A flat air duct in a robot vacuum leads from the dust tank to the blower. It is moulded in ABS as an open tray. This part closes it for good and airtight.

Datum: blower axis at the tray's rim; y runs toward the tank.

- Tray: 48 mm wide, with a half-round end of radius 24 about the axis and straight sides to y 86.2, where it is open to the tank. Its walls are 1.7 mm thick.
- A ring on the robot's deck, 36 to 39 mm in diameter about the axis, presses the closed duct down onto a gasket. Its lower face is 1.5 mm above the rim.
- Suction inside: up to 1,400 Pa.
- It must find its own place on the tray during assembly.
- 50,000 a year.

Lid and tray are joined for good, so I choose the same ABS: the two can be welded without glue or screws. Flat on flat, an ultrasonic weld can't be relied on to be airtight. So the plate's underside has a pointed ridge that melts, 0.5 mm wide and 0.4 mm high, along the middle of the tray's wall, 0.9 mm in from the plate's edge and as far as the tank end. Spread over the 1.7 mm wall, it leaves a film of about 0.06 mm, which the gasket under the duct takes up.

The plate follows the tray's outline and is 1.5 mm thick, which brings it up to the deck's ring. That is stiff enough. Across the 44.6 mm between the walls, 1,400 Pa bends it by about 0.1 mm, with a stress near 1 MPa.

A rib on the underside, 1.1 mm wide and 1 mm high, runs just inside the tray's walls with 0.15 mm of play. It centres the lid across the tray before welding and takes little height from the air. It stops about 3 mm short of the tank end, where the tray is open.

The rib is open toward the tank, like the tray, and alone it would let the lid slide that way. So a lip at the middle of the round end reaches 1 mm down outside the tray's wall: 10 mm wide, 1.2 mm thick, with its inner face 24.1 mm from the axis. It hangs from a tongue of the plate, which stands out 1.3 mm there. Between rib and lip the lid has about 0.3 mm of play lengthwise. Before welding it stands on the 0.4 mm ridge, and rib and lip still reach 0.6 mm below the tray's rim, so the lid finds its own place both ways.

It is moulded with the parting at its inner face, so rib, ridge and lip draw straight out and no slides are needed.

CAD program (build123d, mm):

```python
"""Duct lid. The origin is on the floor under the robot's middle, with z up; the brief's datum lies at (30, -18, 61)."""

import math
from build123d import *

DRAFT = 0.6
BLOWER = (30, -18)
DUCT_W = 48
DUCT_Z = (52.5, 61)
BAY_Y = 68.3
TANK_TOP = 62.5


def polar(centre, r, angle):
    return centre[0] + r * math.cos(math.radians(angle)), centre[1] + r * math.sin(math.radians(angle))


def bearing_of(a, b):
    return math.degrees(math.atan2(b[1] - a[1], b[0] - a[0]))


def rect(x0, x1, y0, y1, r=0):
    with BuildSketch() as sk, Locations(((x0 + x1) / 2, (y0 + y1) / 2)):
        RectangleRounded(abs(x1 - x0), abs(y1 - y0), r) if r else Rectangle(abs(x1 - x0), abs(y1 - y0))
    return sk.sketch


def hull(*circles):
    """Tangents round circles (x, y, r), listed anticlockwise."""
    pairs = list(zip(circles, [*circles[1:], circles[0]]))
    out = [bearing_of(a, b) - math.degrees(math.acos((a[2] - b[2]) / math.dist(a[:2], b[:2]))) for a, b in pairs]
    with BuildSketch() as sk:
        with BuildLine():
            for k, (a, b) in enumerate(pairs):
                ThreePointArc(*[polar(a, a[2], out[k - 1] + f * ((out[k] - out[k - 1]) % 360)) for f in (0, 0.5, 1)])
                Line(polar(a, a[2], out[k]), polar(b, b[2], out[k]))
        make_face()
    return sk.sketch


def prisms(sketches, z0, z1, draft=DRAFT, on=Plane.XY):
    """Each face extruded from height z0, where it has its size, to z1, narrowing by the draft."""
    way, solids = on.z_dir * math.copysign(1, z1 - z0), []
    for sketch in sketches if isinstance(sketches, list) else [sketches]:
        for face in sketch.faces():
            solid = Solid.extrude(on.offset(z0) * face, way * abs(z1 - z0))
            walls = [f for f in solid.faces() if abs(f.normal_at().dot(way)) < 0.5]
            solids.append(solid.draft(walls, Plane(on.offset(z0).origin, z_dir=way), draft) if draft else solid)
    return solids


def pad(sketches, z0, z1, draft=DRAFT, on=Plane.XY):
    add(prisms(sketches, z0, z1, draft, on))


def duct_plan(inset=0):
    x, y = BLOWER
    r = DUCT_W / 2 - inset
    return hull((x, y, r), (x, BAY_Y + 40, r)) & rect(-20, 80, -60, BAY_Y - 0.1 + 3 * inset)


def weld_ridge():
    """A pointed ridge along the middle of the tray's wall, as moulded; it melts in welding."""
    (x, y), z, r = BLOWER, DUCT_Z[1], DUCT_W / 2 - 0.9
    ends = [Face(Wire.make_polygon([(u - 0.25, y, z), (u + 0.25, y, z), (u, y, z - 0.4)])) for u in (x - r, x + r)]
    return [Solid.revolve(ends[0], 180, Axis((x, y, 0), (0, 0, 1))), *[Solid.extrude(end, Vector(0, BAY_Y - 0.15 - y, 0)) for end in ends]]


with BuildPart() as lid:
    pad(duct_plan() & rect(-20, 80, -60, BAY_Y - 0.15), DUCT_Z[1], TANK_TOP, 0)
    pad((duct_plan(1.85) - duct_plan(2.95)) & rect(-20, 80, -60, BAY_Y - 3), DUCT_Z[1], DUCT_Z[1] - 1, 0)
    # A tongue at the middle of the round end, and the lip under it that keeps the lid from sliding toward the tank
    middle = rect(BLOWER[0] - 5, BLOWER[0] + 5, -60, BLOWER[1] - 20)
    pad(duct_plan(-1.3) & middle, DUCT_Z[1], TANK_TOP, 0)
    pad((duct_plan(-1.3) - duct_plan(-0.1)) & middle, DUCT_Z[1], DUCT_Z[1] - 1, 0)
    add(weld_ridge())

result = lid.part
```
